Design the removable lid over an 18 mm service hole in the side of a servo motor's rear cover. Through this hole a dealer reaches the encoder coupling with a straight key, perhaps once in some years.

The hole is in a flat aluminium face. Four M3 threads, 7 mm deep, stand around it on a 19.5 mm square with the same centre. Between lid and face lies a solid rubber gasket, 0.65 mm thick when squeezed. The M3 pan-head screws are 8 mm long with heads 2.4 high. Everything together may stand 15 mm out from the face. Coolant mist and the odd knock from a tool are to be expected. 2,000 a year.

All that is asked is a small, stiff, flat cover, so I cut it by laser from 5052-H32 sheet, which resists the coolant mist unpainted.

The screws set its size. A 25 mm square leaves 1.15 mm of metal outside the four 3.2 mm holes and ends level, within 0.05 mm, with the edges of the 5.6 mm screw heads. The corners are rounded to 1.5 mm.

At 1.5 mm thick it spans the 18 mm opening without a rib, and presses the gasket between screws that are only 19.5 mm apart. The 8 mm screws then reach 8 - 1.5 - 0.65 = 5.85 mm into the 7 mm threads, so they don't bottom. With the heads the lid stands about 4.6 mm proud, well within the room.

CAD program (FreeCAD, mm):

```python
"""Inspection plate."""

import FreeCAD as App
import Part
from FreeCAD import Vector

INSPECTION_W = 25
INSPECTION_T = 1.5
INSPECTION_PITCH = 19.5


def corners(width, height):
    return [(sx * width / 2, sy * height / 2) for sx, sy in ((1, 1), (-1, 1), (-1, -1), (1, -1))]


INSPECTION_SCREWS = corners(INSPECTION_PITCH, INSPECTION_PITCH)
length = INSPECTION_W
width = INSPECTION_W
thickness = INSPECTION_T
radius = 1.5
holes = INSPECTION_SCREWS
diameter = 3.2

plate = Part.makeBox(length, width, thickness, Vector(-length / 2, -width / 2, 0))
upright = [
    e for e in plate.Edges
    if e.BoundBox.ZLength > thickness / 2
]
plate = plate.makeFillet(radius, upright)
plate = plate.cut([Part.makeCylinder(diameter / 2, thickness, Vector(x, y, 0)) for x, y in holes])

result = plate
Part.show(result)
```
